This is the base from which a drone's stabilised camera hangs, about 0.25 kg in all, isolated from rotor vibration by four rubber balls. Taking the vertical pan axis as datum, the balls sit 32 mm to each side, 12 mm ahead and 28 behind, and snap in with necks 7 mm in diameter and grooves 2 mm wide. The pan motor, 27 mm across, is held from above by two M2.5 screws 6 mm to each side of the axis; camera leads go down its hollow shaft, and its own lead comes up beside it. A 44 x 22 mm control unit lies on top, centred 25 mm behind the axis, landings reach 7 g, and 100 are needed each year.

The balls' grooves set the thickness at 2 mm, so the question is whether a thin flat plate is enough. At 7 g the camera pulls 17 N. Halved and taken 32 mm to the balls, that is 0.27 N m. Across the middle, less the cable hole, 51 mm of width gives 34 mm³ and 8 MPa. Phenolic laminate bears that easily, insulates under the control unit and is routed from sheet in one go.

The outline is 80 x 56 mm with 8 mm corners, which leaves 4.5 mm of material outside each ball's hole. The control unit fits between the rear pair.

A 5 mm hole on the axis passes the camera leads between the two 2.9 mm screw holes. A 7 mm hole 19.5 mm to the side, just clear of the motor, lets its own lead through.

The model, in build123d:

```python
"""Gimbal plate."""

from build123d import *

PLATE_T = 2
POD_D = 27
POD_SCREW_R = 6
DAMPER_X = 32
DAMPER_Y = (-12, 28)
DAMPER_HOLE = 7
M25_CLEAR = 2.9
SIDES = (1, -1)
DAMPERS = [(s * DAMPER_X, y) for s in SIDES for y in DAMPER_Y]

with BuildPart() as plate:
    with BuildSketch():
        with Locations((0, sum(DAMPER_Y) / 2)):
            RectangleRounded(2 * DAMPER_X + 16, DAMPER_Y[1] - DAMPER_Y[0] + 16, 8)
        with Locations(*DAMPERS):
            Circle(DAMPER_HOLE / 2, mode=Mode.SUBTRACT)
        with GridLocations(2 * POD_SCREW_R, 0, 2, 1):
            Circle(M25_CLEAR / 2, mode=Mode.SUBTRACT)
        Circle(2.5, mode=Mode.SUBTRACT)
        with Locations((POD_D / 2 + 6, 0)):  # for the pan motor's own lead
            Circle(DAMPER_HOLE / 2, mode=Mode.SUBTRACT)
    extrude(amount=PLATE_T)

result = plate.part
```
